- This rod stands still while a hydraulic cylinder slides over it, 50 mm either way from mid-stroke, to set a pipeline plug.
- Oil: 350 bar on the rod side, 240 bar on the full face.
- Cylinder bore 160 mm; two 140 x 160 x 12 U-cups and a 15 mm wide guide ring, 1.5 mm thick, run in it.
- Gland: seals for an 80 mm rod.
- Datum: front face of the flange that anchors the rod. Its bore is 66 mm, its web 28 mm thick, with an 8 mm key; an M64 x 2 nut bears behind it.
- At mid-stroke the gland lies 50 to 118 mm ahead of the datum, and the cylinder's front stop at 278 mm.
- Eight 28 mm springs push on the piston at 48 mm radius, evenly spaced, the first in line with the key; each needs 35 mm of depth in it.
- A coupling seats 104 mm behind the datum: 60 mm pilot, four M10 screws at 19 mm radius, evenly spaced, the first 45° from the key, 40 kN pull.
- The rear end meets pipeline fluid. Six a year.

Full set pressure pulls with (160² − 80²) × π/4 × 35 MPa = 528 kN. Rod and piston are therefore one turned piece, with no joint between them to loosen or leak. 420 stainless can be induction hardened where the seals run, then ground and hard chromed, and it rusts far less than an alloy steel would.

The weakest plain section is the thread relief, 61 mm across: 528,000 / 2,922 = 181 MPa. An 80 mm shoulder against the 66 mm shank clamps the flange's web against the nut.

The piston is 159.6 mm across and 60 mm long. It carries the two U-cups with the guide ring between them, so that ring, and not the steel, touches the bore. Its rear face lies 168 mm ahead of the flange, which leaves 50 mm to the gland; the front face leaves 50 mm to the other stop. The eight spring pockets, 30 mm wide, keep 7 mm of steel under the seal groove.

CAD program (FreeCAD, mm):

```python
"""Piston rod. Z = 0 at its rear end, where the coupling seats, and Z points ahead; the brief's datum, the flange's front face, is at Z = 104."""

import FreeCAD as App
import Part
from FreeCAD import Vector
from math import cos, radians, sin

UP, DOWN = Vector(0, 0, 1), Vector(0, 0, -1)
COARSE = {3: 0.5, 4: 0.7, 5: 0.8, 6: 1, 8: 1.25, 10: 1.5, 12: 1.75, 16: 2, 24: 3}


def polar(r, angle, z=0):
    return Vector(r * cos(radians(angle)), r * sin(radians(angle)), z)


def around(count, first=0):
    return [first + 360 * k / count for k in range(count)]


def ring_of(count, r, z=0, first=0):
    return [polar(r, a, z) for a in around(count, first)]


def drilled(points, way, d, depth):
    """Holes that enter at points."""
    return [Part.makeCylinder(d / 2, depth, p, way) for p in points]


def tapped(points, way, m, depth):
    pitch = COARSE[m]
    return drilled(points, way, m, depth) + drilled(points, way, m - pitch, depth + 3 * pitch)


def chamfered(profile):
    points = []
    for k, (r, z, *size) in enumerate(profile):
        corner = Vector(r, 0, z)
        if not size:
            points.append(corner)
            continue
        for other in profile[k - 1], profile[k + 1]:
            way = Vector(other[0], 0, other[1]) - corner
            points.append(corner + way * (size[0] / way.Length))
    return points


def sides(*profile):
    """A profile whose first and last points only give the direction of the end faces."""
    return chamfered(profile)[1:-1]


def polygon_face(points):
    return Part.Face(Part.makePolygon(points + points[:1]))


def half_section(outside, grooves=()):
    section = polygon_face(outside + [Vector(0, 0, outside[-1].z), Vector(0, 0, outside[0].z)])
    for z, width, root, mouth in grooves:
        section = section.cut(polygon_face([Vector(root, 0, z), Vector(mouth, 0, z), Vector(mouth, 0, z + width), Vector(root, 0, z + width)]))
    return section.Faces[0]


UNSET, OVERTRAVEL = 50, 50  # the stroke, either way from mid-stroke
PLAY = 0.05
GUIDE_T = 25
SEALING_T = 15
THIN_T = 10
THICK_T = 30
RING_T = 10
PLUG_PACK = GUIDE_T + 2 * THIN_T + 2 * THICK_T
FRONT_PACK = GUIDE_T + 2 * SEALING_T + THIN_T
FLANGE_T = 22
X_PACK = -GUIDE_T
X_FLANGE = X_PACK + PLUG_PACK + FLANGE_T
X_BOWL = X_FLANGE + OVERTRAVEL
BORE = 160
ROD_D = 80
GLAND_L = 68
PISTON_L = 60
SPRINGS = 8
SPRING_R = 48
SPRING_D = 28
PISTON_POCKET = 35
GUIDE_W = 15
GUIDE_WALL = 1.5
PISTON_SEAL = (140, 160, 12)
STUD_REACH = 65
SOCKET_BACK = 62
PILOT_D = 60
SOCKET_SPOTS = ring_of(4, 19, 0, 45)
X_HYDRAULIC = -706
FRONT_PACK_Z = 470
CAP_FACE = FRONT_PACK_Z + FRONT_PACK + RING_T
BOSS_END = CAP_FACE + 32
BALL_Z = BOSS_END + STUD_REACH
X_ROD = X_HYDRAULIC + BALL_Z + SOCKET_BACK
FLANGE_WEB = 28
ROD_SHOULDER = X_FLANGE - X_ROD
ROD_SEAT = ROD_SHOULDER - FLANGE_WEB
PISTON_Z = X_BOWL + GLAND_L + UNSET - X_ROD
ROD_L = PISTON_Z + PISTON_L
ROD_M = 64
ROD_THREAD_Z = 6
ROD_SHANK_D = 66
ROD_RELIEF = 5
PISTON_D = BORE - 0.4
ROD_OUT = sides((0, 0), (PILOT_D / 2, 0, 1), (PILOT_D / 2, ROD_THREAD_Z), (ROD_M / 2, ROD_THREAD_Z, 1.5), (ROD_M / 2, ROD_SEAT + 2), (ROD_SHANK_D / 2 - PLAY, ROD_SEAT + 2, 0.5),
                (ROD_SHANK_D / 2 - PLAY, ROD_SHOULDER), (ROD_D / 2, ROD_SHOULDER, 1.5), (ROD_D / 2, PISTON_Z), (PISTON_D / 2, PISTON_Z, 1), (PISTON_D / 2, ROD_L, 1), (0, ROD_L))
ROD_RELIEF_GROOVE = (ROD_SEAT + 2 - ROD_RELIEF, ROD_RELIEF, ROD_M / 2 - 1.5, ROD_M / 2)
PISTON_SEAL_GROOVES = [(PISTON_Z + z, PISTON_SEAL[2] + 1, PISTON_SEAL[0] / 2, BORE / 2) for z in (5, 42)]
PISTON_GUIDE_GROOVE = (PISTON_Z + 22.4, GUIDE_W + 0.2, BORE / 2 - GUIDE_WALL, BORE / 2)
ROD_KEY_W, ROD_KEY_H, ROD_KEY_L, ROD_KEY_SEAT = 8, 7, 22, 4  # parallel key to DIN 6885
ROD_KEY_CENTRE = Vector(ROD_SHANK_D / 2 - ROD_KEY_SEAT, 0, ROD_SHOULDER - FLANGE_WEB / 2 + 1)
ROD_TAPS = tapped(SOCKET_SPOTS, UP, 10, 19)  # socket screws
PISTON_POCKETS = drilled(ring_of(SPRINGS, SPRING_R, ROD_L), DOWN, SPRING_D + 2, PISTON_POCKET)  # spring pockets


def key_slot():
    w, end = ROD_KEY_W / 2, ROD_KEY_L / 2
    straight = end - w
    a, b, c, d, top, bottom = [ROD_KEY_CENTRE + Vector(0, y, z) for y, z in
                               ((-w, -straight), (-w, straight), (w, straight), (w, -straight), (0, end), (0, -end))]
    outline = Part.Wire([
        Part.LineSegment(a, b).toShape(),
        Part.Arc(b, top, c).toShape(),
        Part.LineSegment(c, d).toShape(),
        Part.Arc(d, bottom, a).toShape(),
    ])
    return Part.Face(outline).extrude(Vector(ROD_KEY_H, 0, 0))


section = half_section(ROD_OUT, [ROD_RELIEF_GROOVE, *PISTON_SEAL_GROOVES, PISTON_GUIDE_GROOVE])
rod = section.revolve(Vector(0, 0, 0), UP, 360)
rod = rod.cut([key_slot(), *ROD_TAPS, *PISTON_POCKETS])

result = rod.removeSplitter()
Part.show(result)
```
